When the owner draws the dust bin out of a robot cleaner, the dirt must not fall back through the inlet. A flap inside the bin should prevent that.

- The inlet is 68 wide and 18 high, in an upright wall, with its lower edge 6 above the bin's floor.
- Above the inlet the inner wall is flat for at least 10, and beside it for 5 on each side.
- The fan's suction alone opens the flap, by about 70 degrees, and it must not choke the flow.
- It falls shut by itself when the fan stops.
- There are 30 mm free behind the wall.
- Dust, hair and crumbs pass it for years.

One per robot, 60,000 a year.

A sheet of rubber is its own hinge, with nothing for hair to jam. I cut it from 0.5 mm natural rubber, 74 × 27 with rounded corners, on a steel-rule die. The outline is so plain that a mould would add nothing.

The top 5 mm is glued to the wall, and the flap bends just above the inlet. The 22 mm that hang free overlap the opening by 3 at the bottom and at each side, and end 3 above the bin's floor.

The free part weighs 74 × 22 × 0.5 mm³ × 0.95 mg = 0.8 g, so 6 Pa on the inlet's area carry its weight. Bending the rubber by 70 degrees takes about 24 Pa more, at a modulus of 2 MPa. These 30 Pa are a trifle beside a fan's suction. Thicker rubber would bend less willingly, since stiffness grows with the cube of thickness. With the fan off, its weight and its own spring close it.

The model, in CadQuery:

```python
"""Inlet flap."""

import cadquery as cq

THROAT = (74, 17)

INLET = (THROAT[0] - 6, THROAT[1] + 1)
FLAP = (INLET[0] + 6, INLET[1] + 9, 0.5)

result = (
    cq.Workplane("XY")
    .box(*FLAP, centered=(True, True, False))
    .edges("|Z")
    .fillet(2)
)
```
